- The handle of a sideboard drawer, gripped with the fingers of one hand.
- Datum: the drawer's face, midway between two 4.5 mm holes that lie 112 mm apart on a level line.
- Two M4 screws come through these holes from inside and stand 8.8 mm out of the face.
- The smallest drawer front is 340 mm wide and 131 high.
- Load: 40 N straight outwards, at the middle of the grip. Leave at least 20 mm for the fingers.
- Touched daily in a dining room; no sharp edges.
- Keys and key plates of polished brass are seen beside it, in a traditional style.
- Six to a sideboard, 150 sideboards: 900 a year.

Brass matches the keys, and investment casting gives a curved, ornamented bow in one piece at 900 a year. The wax die parts along the curve of the bow, into an outer and an inner half, so neither side may be undercut.

The bow is half an ellipse, 132 mm long. Two reeds side by side form it, each growing from 3.2 mm radius in the middle to 4.2 at the feet. Three rounded rings bind them at the centre. There the pull stands 33 mm out and leaves 23 mm for the fingers.

Under 40 N the reeds are worst beside the rings: 20 N x 47 mm / 52 mm³ = 18 MPa, low for cast brass.

The screws enter near the inner side of each foot, so an 8 mm boss fills the corner under the bow and keeps 2 mm of metal round the thread. The M4 thread is 10 mm deep, in a core hole of 11.2, so the screws clamp before they reach its end. The pull is polished after tapping.

The model, in FreeCAD:

```python
"""Pull."""

import math
import FreeCAD as App
import Part
from FreeCAD import Vector

BOW_X, BOW_Z = 62, 28
REED_END, REED_MID, REED_SPREAD = 4.2, 3.2, 0.85  # radii of the two reeds, and how far off centre they lie in radii
RING_W, RING_H, RING_T, RING_PITCH, RING_R = 16.5, 10.5, 6.5, 5.5, 2
PULL_CENTRES, BOSS_D, TAP_D, TAP_DEPTH, CORE_D, CORE_DEPTH = 112, 8, 4, 10, 3.3, 11.2  # M4
REAR = Vector(0, 1, 0)
FEET = [Vector(-PULL_CENTRES / 2, 0, 0), Vector(PULL_CENTRES / 2, 0, 0)]


def under_bow(width):
    ellipse = Part.Ellipse(Vector(BOW_X, 0, 0), Vector(0, 0, BOW_Z), Vector(0, 0, 0))
    face = Part.Face(Part.Wire([ellipse.toShape()]))
    return face.translated(REAR * (-width / 2)).extrude(REAR * width)


def pull_casting():
    """A bow of two reeds that swell toward its feet, bound in the middle by three rings."""
    bow = under_bow(RING_W)
    bosses = [Part.makeCylinder(BOSS_D / 2, BOW_Z, foot).common(bow) for foot in FEET]

    sections = []
    for degrees in range(0, 181, 10):
        cos, sin = math.cos(math.radians(degrees)), math.sin(math.radians(degrees))
        r = REED_MID + (REED_END - REED_MID) * cos**2
        waist = r * math.sqrt(1 - REED_SPREAD**2)
        centre = Vector(BOW_X * cos, 0, BOW_Z * sin)
        outward = Vector(BOW_Z * cos, 0, BOW_X * sin).normalize()
        outer = centre + outward * waist
        inner = centre - outward * waist
        side = REAR * (r * (1 + REED_SPREAD))
        section = Part.Wire([
            Part.Arc(outer, centre - side, inner).toShape(),
            Part.Arc(inner, centre + side, outer).toShape(),
        ])
        sections.append(section)
    reeds = Part.makeLoft(sections, True, False, False, 8)

    x, y, z = -RING_T / 2, (RING_W - RING_H) / 2, RING_H / 2
    slot = Part.Wire([
        Part.LineSegment(Vector(x, -y, -z), Vector(x, y, -z)).toShape(),
        Part.Arc(Vector(x, y, -z), Vector(x, RING_W / 2, 0), Vector(x, y, z)).toShape(),
        Part.LineSegment(Vector(x, y, z), Vector(x, -y, z)).toShape(),
        Part.Arc(Vector(x, -y, z), Vector(x, -RING_W / 2, 0), Vector(x, -y, -z)).toShape(),
    ])
    ring = Part.Face(slot).extrude(Vector(RING_T, 0, 0))
    rims = [edge for edge in ring.Edges if edge.BoundBox.XLength < RING_T / 2]
    ring = ring.makeFillet(RING_R, rims)

    casting = reeds
    for boss in bosses:
        casting = casting.fuse(boss)
    for i in (-1, 0, 1):
        casting = casting.fuse(ring.translated(Vector(i * RING_PITCH, 0, BOW_Z)))
    return casting.removeSplitter()


result = pull_casting()
for foot in FEET:
    result = result.cut(Part.makeCylinder(TAP_D / 2, TAP_DEPTH, foot))
    result = result.cut(Part.makeCylinder(CORE_D / 2, CORE_DEPTH, foot))

Part.show(result)
```
